In a toy car driven by a weak solar motor, this gear turns the rear axle, 4.4 times slower than the motor. It meshes with a 10-tooth pinion of module 0.5 and 20 degrees, at centres that vary from 13.60 to 13.75 mm.

The axle is a plain 2 mm steel wire, and the gear must be pushed on by hand, hold 1.5 mN m and pass a 15 N sideways push from the collar to the bracket. Taking the gear's inner end as zero, a steel bracket's flat face stands at -0.4 mm and may rub on it, the pinion reaches from -0.5 to 4.5 mm, and a loose 4.6 mm collar bears at 3 mm. The axle slides 0.4 mm each way. The floor is 15 mm below the axle, and 3 mm must stay clear. One goes in each of 100,000 cars a year.

A ratio of 4.4 on ten teeth asks for 44. At module 0.5 that gives 23 mm over the tips, which leaves 3.5 mm above the floor.

Friction is the enemy with so little torque, so the gear is moulded in acetal and touches the bracket only with a 4.6 mm hub, at 1.4 MPa under the push. The hub holds the teeth 1.4 mm away from the gear's inner end, and so off the steel. The teeth take the remaining 1.6 mm of the 3 mm length. That is ample for a tooth force of about 0.14 N, and they stay within the pinion's length as the axle slides.

Each tooth is thinned by 0.04 mm to help keep backlash at the closest centres. The bore is 2.1 mm as a guide, then narrows to 1.9 mm at three ribs that crush as the axle enters. They sit directly under the teeth, where the body is stiffest.

CAD program (CadQuery, mm):

```python
"""Spur gear. z = 0 is the end of the hub that runs against the bracket; the bore grips under the teeth."""

import math
import cadquery as cq

PILOT_BORE = 2.1  # the collars slip on with it, and it leads the shaft into each wheel and gear
CRUSH_RIBS, CRUSH_BORE, CRUSH_ARC = 3, 1.9, 15
LEAD_IN = 0.3
DRAFT = 1
REAR_SHIFT = 1.5  # the rear wheels stand toward the gears, so that the rim clears the pinion
MODULE, PRESSURE_ANGLE, TOOTH_THINNING, ROOT_ROUND = 0.5, 20, 0.04, 0.17
GEAR_TEETH, GEAR_W = 44, 1.6
GEAR_HUB_D = 4.6  # on the inner side only
GEAR_L = 2 * REAR_SHIFT


def polar(radius, degrees):
    return radius * math.cos(math.radians(degrees)), radius * math.sin(math.radians(degrees))


def pilot_bore(start, end):
    """The room of a bore, with a lead-in where the shaft enters."""
    r = PILOT_BORE / 2
    return (
        cq.Workplane("XZ")
        .polyline([(0, start), (r + LEAD_IN, start), (r, start + LEAD_IN), (r, end), (0, end)])
        .close()
        .revolve(360, (0, 0, 0), (0, 1, 0))
    )


def push_bore(start, end, grip):
    """A pilot bore that narrows over its last stretch, in ribs that begin with a ramp."""
    r, ramp = PILOT_BORE / 2, end - grip - LEAD_IN
    rib = (
        cq.Workplane("XZ")
        .polyline([(r, ramp), (r + LEAD_IN, ramp), (r + LEAD_IN, end), (CRUSH_BORE / 2, end), (CRUSH_BORE / 2, end - grip)])
        .close()
        .revolve(CRUSH_ARC, (0, 0, 0), (0, 1, 0))
    )
    bore = pilot_bore(start, end)
    for k in range(CRUSH_RIBS):
        bore = bore.cut(rib.rotate((0, 0, 0), (0, 0, 1), 360 * k / CRUSH_RIBS))
    return bore


def gear_outline(plane, teeth):
    """Involute teeth with round roots; the first tooth points along +x."""
    pitch = MODULE * teeth / 2
    base, tip, root = pitch * math.cos(math.radians(PRESSURE_ANGLE)), pitch + MODULE, pitch - 1.25 * MODULE
    foot = root + ROOT_ROUND
    middle = (foot + tip) / 2

    def involute(r):
        angle = math.acos(base / r)
        return math.degrees(math.tan(angle) - angle)

    def half(r):
        return 90 / teeth - math.degrees(TOOTH_THINNING / 2 / pitch) + involute(pitch) - involute(r)

    step = 360 / teeth
    outline = plane.moveTo(*polar(foot, -half(foot)))
    for k in range(teeth):
        at = 360 * k / teeth
        outline = (
            outline
            .threePointArc(polar(middle, at - half(middle)), polar(tip, at - half(tip)))
            .threePointArc(polar(tip, at), polar(tip, at + half(tip)))
            .threePointArc(polar(middle, at + half(middle)), polar(foot, at + half(foot)))
            .threePointArc(polar(root, at + step / 2), polar(foot, at + step - half(foot)))
        )
    return outline.close()


teeth = gear_outline(cq.Workplane("XY", origin=(0, 0, GEAR_L - GEAR_W)), GEAR_TEETH).extrude(GEAR_W)
hub = (
    cq.Workplane(cq.Plane(origin=(0, 0, GEAR_L - GEAR_W), xDir=(1, 0, 0), normal=(0, 0, -1)))
    .circle(GEAR_HUB_D / 2)
    .extrude(GEAR_L - GEAR_W, taper=DRAFT)
)

result = teeth.union(hub).cut(push_bore(0, GEAR_L, GEAR_W))
```
